A cylinder's rod has to push and pull a plate without forcing it sideways, because the plate has its own guide. This part is the link. Datum: the plate's face toward the cylinder, with distances running forward.

The plate is 11.5 mm thick and has a stepped slot, open at one side: 10.6 wide to 2.6, then 7.6 wide to 7.4, then 10.6 wide to the front. The link should float 0.3 mm in every radial direction and about 0.2 mm lengthwise. It may not stand out of the front, where tooling bolts on.

The rod is 5.96 mm across and its end lies at 1.5. It has an M3 thread, 7.5 deep, and the fastener is an M3 x 16 countersunk screw put in from the front. The forces are 124 N forward and 104 N back, reversing every stroke. It works indoors, greased. Yearly number: 1,500.

Free sideways but tight lengthwise means a spool: two flanges that grip the plate's inner web, and a neck that floats in the slot.

The web runs from 2.6 to 7.4, so it is 4.8 mm thick. A 5 mm neck gives the 0.2 mm of end play. Neck and flanges are 7 and 10 mm across, each 0.3 mm a side inside its slot.

The back flange is 2.5 thick and holds a 6 mm socket, 1.5 deep, which centres the rod. The front flange is 3.5 thick and takes the countersunk head. Overall length is 11 mm, so the spool lies 0.5 mm below the plate's front. From the head to the rod's end is 9.5 mm, so 6.5 mm of the screw enters the rod.

The flanges rub on the web at every reversal. I turn the spool from stainless 303, which cuts well and needs no plating that could wear off. Flange edges are chamfered 0.3 mm so they do not dig into the slot.

The part in build123d (millimetres):

```python
"""Rod-end bush."""

from build123d import *

LEAD = 0.3  # lead-in chamfer
M3, M4, M5 = 3, 4, 5
CLEAR = {M3: 3.4, M4: 4.5, M5: 5.5}
ROD = 6
BUSH_D, BUSH_NECK_D = 10, 7
BUSH_BACK, BUSH_NECK, BUSH_FRONT, BUSH_PILOT = 2.5, 5, 3.5, 1.5
BUSH_L = BUSH_BACK + BUSH_NECK + BUSH_FRONT
ROD_SCREW_HEAD = 6.72


def half_section(*points):
    """The (radius, z) outline of a round piece."""
    with BuildSketch(Plane.XZ) as section:
        with BuildLine():
            Polyline(*points, close=True)
        make_face()
    return section.sketch


r, n0, n1 = BUSH_D / 2, BUSH_BACK, BUSH_BACK + BUSH_NECK
with BuildPart() as bush:
    revolve(half_section((ROD / 2 + LEAD, 0), (r - LEAD, 0), (r, LEAD), (r, n0 - LEAD), (r - LEAD, n0), (BUSH_NECK_D / 2, n0),
                         (BUSH_NECK_D / 2, n1), (r - LEAD, n1), (r, n1 + LEAD), (r, BUSH_L - LEAD), (r - LEAD, BUSH_L),
                         (0, BUSH_L), (0, BUSH_PILOT), (ROD / 2, BUSH_PILOT), (ROD / 2, LEAD)), Axis.Z)
    with Locations((0, 0, BUSH_L)):
        CounterSinkHole(CLEAR[M3] / 2, ROD_SCREW_HEAD / 2, counter_sink_angle=90)

result = bush.part
```
